- Job: an intermediate reduction in a small gearmotor, idling on the output shaft to save an axle.
- Datum: its underside on the shaft's axis.
- The shaft is 5.63 mm at the datum and swells by 0.021 mm for each mm upward. It turns the same way at 240 rpm; this gear does 960.
- Fixed sleeve 0.1 mm below the datum; shaft collar 5.8 mm above it.
- Driver: 9 teeth, module 0.5, profile shift +0.35, 11.25 mm away, up to 4.05 mm high. Reduction 4:1.
- Driven: 27 teeth, unshifted, on the driver's axis, from 4.1 to 5.6 mm up. Reduction 1.5:1.
- Face teeth pass 0.55 mm below the datum.
- The nearest housing wall is 10 mm from the axis.
- Stall forces before friction: 2.2 N in, 4.4 N out.
- Grease, dry rooms, 4,000 a year.

Two ratios on one axis call for a compound gear: 36 teeth below and 18 above, moulded together in acetal, which runs on the shaft without a bush.

The wheel takes a profile shift of -0.35 against the driver's +0.35, so the centres stay at 11.25 mm. Its tips reach 9.35 mm, about 0.6 mm inside the wall. It is 2.2 mm thick and lies wholly within the driver's height.

The 18-tooth pinion rises to 5.7 mm, covering the driven gear's full width and leaving 0.1 mm below the collar.

A straight bore would be loose at one end of the swelling shaft. I taper it at the same rate, so the play is 0.15 mm throughout, and the core pin draws out easily. About 0.9 mm of wall remains under the pinion's roots. The bore's upper edge is chamfered.

The model, in CadQuery:

```python
"""Second gear. It idles on the output shaft."""

import math
import cadquery as cq

BORE_DRAFT = 0.6
RUN_PLAY = 0.15
END_PLAY = 0.1
LEAD_IN = 0.3
SHAFT_D = 5.4
SHAFT_OUT = 9
SEAT_L = 7
MODULE, PRESSURE_ANGLE, TOOTH_THINNING, ROOT_R = 0.5, 20, 0.05, 0.1
SECOND_WHEEL, SECOND_PINION = (36, -0.35, 1.05), (18, 0, 1)
SECOND_Z = 9
OUTPUT_Z = 14.9
SECOND_T = 2.2
BORE_LEAN = math.tan(math.radians(BORE_DRAFT))


def polar(radius, angle):
    return radius * math.cos(math.radians(angle)), radius * math.sin(math.radians(angle))


def cored_hole(diameter, depth):
    """A core pin's hole that goes down from the origin and narrows to diameter at its end."""
    return cq.Solid.makeCone(diameter / 2, diameter / 2 + BORE_LEAN * depth, depth, pnt=cq.Vector(0, 0, -depth))


def journal_d(z):
    """The output shaft's diameter at z above the gearbox's outer face; this gear's datum lies at SECOND_Z. The shaft swells by the mould's draft from the road wheel's seat to its own gear."""
    return SHAFT_D + 2 * BORE_LEAN * (z + SHAFT_OUT - SEAT_L)


def spur(gear):
    """The outline of an involute gear, with a tooth on +x."""
    teeth, shift, addendum = gear
    pitch_r, pressure = MODULE * teeth / 2, math.radians(PRESSURE_ANGLE)
    base_r, root_r, tip_r = pitch_r * math.cos(pressure), pitch_r + MODULE * (shift - 1.25), pitch_r + MODULE * (shift + addendum)
    thickness = MODULE * (math.pi / 2 + 2 * shift * math.tan(pressure)) - TOOTH_THINNING
    mid_r = (base_r + tip_r) / 2
    pitch_angle = 360 / teeth

    def half_angle(radius):
        roll = math.acos(min(base_r / radius, 1))
        return math.degrees(thickness / (2 * pitch_r) + math.tan(pressure) - pressure - math.tan(roll) + roll)

    def flank(radius, side, turn):
        return polar(radius, turn + side * half_angle(radius))

    # The root fillet touches the tooth's radial foot at foot_r and the root circle at root_angle from the tooth's middle
    foot_r = math.sqrt((root_r + ROOT_R) ** 2 - ROOT_R**2)
    root_angle = half_angle(root_r) + math.degrees(math.asin(ROOT_R / (root_r + ROOT_R)))

    outline = cq.Workplane("XY").moveTo(*flank(foot_r, -1, 0))
    for i in range(teeth):
        turn = i * pitch_angle
        outline = (
            outline.lineTo(*flank(base_r, -1, turn))
            .threePointArc(flank(mid_r, -1, turn), flank(tip_r, -1, turn))
            .lineTo(*flank(tip_r, 1, turn))
            .threePointArc(flank(mid_r, 1, turn), flank(base_r, 1, turn))
            .lineTo(*flank(foot_r, 1, turn))
            .tangentArcPoint(polar(root_r, turn + root_angle), relative=False)
            .threePointArc(polar(root_r, turn + pitch_angle / 2), polar(root_r, turn + pitch_angle - root_angle))
            .tangentArcPoint(flank(foot_r, -1, turn + pitch_angle), relative=False)
        )
    return outline.close()


height = OUTPUT_Z - 2 * END_PLAY - SECOND_Z
bore = cored_hole(journal_d(SECOND_Z) + RUN_PLAY, height).translate(cq.Vector(0, 0, height))
result = (
    spur(SECOND_WHEEL)
    .extrude(SECOND_T)
    .union(spur(SECOND_PINION).extrude(height))
    .cut(cq.Workplane(obj=bore))
    .faces(">Z")
    .edges(cq.selectors.NearestToPointSelector((0, 0, height)))
    .chamfer(LEAD_IN)
)
```
